- Stops a robot's wrist axle from turning while the screw in its far end is tightened with about 25 N m. It must not fix the axle lengthwise.
- Datum: the axle's centre on the wrist's machined face; x and y in that face.
- The axle's 25 mm head has a slot across it with its floor at y = -7 mm. The slot runs from 0.7 mm below the face to 4.7 mm above it.
- Tightening drives the floor's end at x = -10.4 mm toward -y.
- Four M4 threads, at x = -34.5 and -13.5, y = -22.5 and -13.5 mm.
- 300 a year.

A straight edge lying in the slot is enough, so this is a flat plate. I use 4 mm S235, which leaves 0.7 mm free on each side of it in the 5.4 mm slot. The axle can then find its own place lengthwise.

The working edge is at y = -7.1, 0.1 mm from the slot's floor, so the plate slides in but the axle hardly turns before it is held. The force at the edge is 25 / 0.0104 = 2.4 kN. It acts 13.6 mm to one side of the middle of the four M4 screws, so the two at x = -13.5 carry nearly all of it, about 1.3 kN each. Even a class 8.8 M4 screw shears only at about 4 kN.

The plate is 48 mm long and reaches 6 mm past the axle's centre, so it backs the loaded end of the floor fully. Laser cutting gives edge and holes together; tumbling and paint finish it.

CAD program (build123d, mm):

```python
"""Keeper."""

from typing import NamedTuple
from build123d import *

PITCH = {3: 0.5, 4: 0.7, 5: 0.8, 6: 1.0, 8: 1.25, 10: 1.5, 12: 1.75, 16: 2.0}
CLEAR = {3: 3.4, 4: 4.5, 5: 5.5, 6: 6.6, 8: 9, 10: 11, 16: 18}


class Holes(NamedTuple):
    """A pattern of holes below a face. kind: drill, sink, tap or ream; depth is that of the thread or the full diameter."""
    face: Plane
    spots: list
    d: float
    depth: float
    kind: str = "drill"
    through: bool = False
    fine: float = 0

    @property
    def pitch(self):
        return self.fine or PITCH.get(self.d, 0)

    @property
    def drill_d(self):
        return round(self.d - self.pitch + 0.01, 1) if self.kind == "tap" else self.d - 0.2 * (self.kind == "ream")

    @property
    def lead(self):
        """The seat of a large pin has a lead-in."""
        return LEAD * (self.kind == "ream" and self.d > 12)

    @property
    def full_depth(self):
        """A tool runs on past the far side of a through hole."""
        return self.depth + self.through * (2.5 * self.pitch if self.kind == "tap" else 0.5)

    @property
    def drill_depth(self):
        return self.full_depth + {"tap": (2 if self.through else 3) * self.pitch, "ream": 1}.get(self.kind, 0)

    def seats(self, lift=0.0):
        """Where screws stand whose heads bear this far above the face."""
        return [self.face.location * Pos(u, v, lift) for u, v in self.spots]


def grid(du, dv, u=0.0, v=0.0):
    return [(u - du / 2, v - dv / 2), (u + du / 2, v - dv / 2), (u + du / 2, v + dv / 2), (u - du / 2, v + dv / 2)]


def oblong(u0, v0, u1, v1, r=0):
    return [(u0, v0, r), (u1, v0, r), (u1, v1, r), (u0, v1, r)]


def facing(way, x=0.0, y=0.0, z=0.0):
    """The plane through a point that looks along +X, -X, +Y, -Y, +Z or -Z."""
    normal = [(1 if way[0] == "+" else -1) * (axis == way[1]) for axis in "XYZ"]
    return Plane((x, y, z), x_dir=(0, 1, 0) if way[1] == "X" else (1, 0, 0), z_dir=normal)


STOCK = 3  # on cast faces that are machined
LEAD = 0.5  # lead-in chamfer
WRIST_OUT, WRIST_UP = 106, 40  # the pivot, from the J4 reducer's seat
BEARING_D = 20
CHEEK_OUT = 50
AXLE_HOLE = Holes(facing("+X", CHEEK_OUT, WRIST_OUT, WRIST_UP), [(0, 0)], BEARING_D, 2 * CHEEK_OUT + STOCK, "ream", True)
KEEPER_T, KEEPER_FLAT = 4, 7
KEEPER_OUTLINE = oblong(-42, -29, 6, -KEEPER_FLAT - 0.1, 2)
KEEPER_TAPS = Holes(AXLE_HOLE.face, grid(21, 9, -24, -18), 4, 8, "tap")


def sketch(corners, plane=Plane.XY):
    """A polygon through (u, v) or (u, v, corner radius)."""
    points = [c[:2] for c in corners]
    if sum(a[0] * b[1] - a[1] * b[0] for a, b in zip(points, points[1:] + points[:1])) < 0:
        points.reverse()
    with BuildSketch(plane) as outline:
        Polygon(*points, align=None)
        for u, v, radius in (c for c in corners if len(c) > 2 and c[2]):
            fillet(outline.vertices().sort_by_distance((u, v, 0))[0], radius)
    return outline.sketch


def disc(d, plane=Plane.XY, spots=((0, 0),)):
    with BuildSketch(plane) as outline:
        with Locations(*spots):
            Circle(d / 2)
    return outline.sketch


def prism(corners, low, high, plane=Plane.XY, mode=Mode.ADD):
    return extrude(sketch(corners, plane.offset(low)), high - low, dir=plane.z_dir, mode=mode)


def rounds(d, low, high, plane=Plane.XY, spots=((0, 0),), mode=Mode.ADD):
    return extrude(disc(d, plane.offset(low), spots), high - low, dir=plane.z_dir, mode=mode)


with BuildPart() as keeper:
    prism(KEEPER_OUTLINE, 0, KEEPER_T)
    rounds(CLEAR[4], 0, KEEPER_T, spots=KEEPER_TAPS.spots, mode=Mode.SUBTRACT)

result = keeper.part
```
